A cable chain stands upright from a fixed lower end, bends over at the top and follows a moving ram. Its standing run can lean back and sideways. We need something behind it that catches the run and also carries the bracket for its fixed end. One per machine, 60 a year.

Datum: the chain's middle plane, the back of its standing run, and the height of its fixed end.

- Chain: 140 mm wide. The standing run is between 170 and 670 mm high.
- Catch it within 125 mm of leaning back, and then hold it within 12 mm sideways.
- End bracket: 158 mm wide outside, 0 to 70 mm high, with side lips that reach 61.5 mm back.
- Support: two upright flat bars, 6 x 35 mm, outer faces 158 mm apart, 66 to 101 mm back, ending 54 mm up.
- Leads come from behind and pass under; stay above -60 mm.
- Chain and leads weigh about 15 kg.

The chain needs a back and two sides, so I make a channel open towards it. It is 3 mm S235 sheet, laser-cut and bent twice, and it is welded to the support bars.

Inside it is 158 mm wide. This leaves the 140 mm chain 9 mm on each side and fits the end bracket and the bars, which lie against the side walls. The sides begin 41.5 mm behind the chain, so the run moves freely in normal work. The back wall stops it after 113.5 mm.

The sides are 75 mm deep. That gives the end bracket's lips 20 mm of overlap for their weld, and still leaves room for the bars behind them.

The channel is 512 mm high, from 38 mm below the fixed end to 474 mm above it. The leads pass below. Its front corners are rounded, 15 mm at the bottom and 30 mm at the top, so that a leaning chain doesn't catch on them.

The model, in build123d:

```python
"""Chain guide. z points up and y back, away from the chain.

The chain's middle plane lies at x = 238, the back of its standing run at y = 38.5, and its fixed end at z = 238."""

from build123d import *

GUIDE_T, GUIDE_D, GUIDE_Y, GUIDE_Z, GUIDE_X = 3, 75, 155, (200, 712), (156, 320)
X, Y, Z = Vector(1, 0, 0), Vector(0, 1, 0), Vector(0, 0, 1)


def at(point=(0, 0, 0), way=Z, across=None):
    """A place whose z points along way and whose x points along across."""
    return Location(Plane(origin=point, z_dir=way, x_dir=across or (Y if abs(way.X) > 0.9 else X)))


def outline(corners):
    """A polygon; a third number at a corner is its radius."""
    with BuildSketch() as sketch:
        Polygon(*[c[:2] for c in corners], align=None)
        for u, v, radius in (c for c in corners if len(c) > 2 and c[2]):
            fillet(sketch.vertices().sort_by_distance((u, v, 0))[0], radius)
    return sketch.sketch


def inset(line, by):
    """The open polyline moved to its left."""
    points = [Vector(*p) for p in line]
    left = [Z.cross((b - a).normalized()) for a, b in zip(points, points[1:])]
    return [tuple(p + (m + n) * (by / (1 + m.dot(n))))[:2] for p, m, n in zip(points, left[:1] + left, left + left[-1:])]


def folded(line, t, radius):
    """Section of a bent sheet: the metal lies left of the line, and every bend has this inside radius."""
    points = [Vector(*p) for p in line]
    turns_left = [(b - a).cross(c - b).Z > 0 for a, b, c in zip(points, points[1:], points[2:])]
    near = [0, *(radius + t * left for left in turns_left), 0]
    far = [0, *(radius + t * (not left) for left in turns_left), 0]
    return outline([(*p, r) for p, r in zip(line, near)] + [(*p, r) for p, r in zip(inset(line, t), far)][::-1])


def prism(sketch, length, place=Location(), mode=Mode.ADD):
    extrude(place * sketch, amount=length, dir=Plane(place).z_dir, mode=mode)


(left, right), (low, high), lip = GUIDE_X, GUIDE_Z, GUIDE_Y - GUIDE_D
with BuildPart() as guide:
    prism(folded([(right, lip), (right, GUIDE_Y), (left, GUIDE_Y), (left, lip)], GUIDE_T, GUIDE_T), high - low, Pos(0, 0, low))
    prism(outline([(lip, low, 15), (GUIDE_Y, low), (GUIDE_Y, high), (lip, high, 30)]), right - left, at((left, 0, 0), X), Mode.INTERSECT)

result = guide.part
```
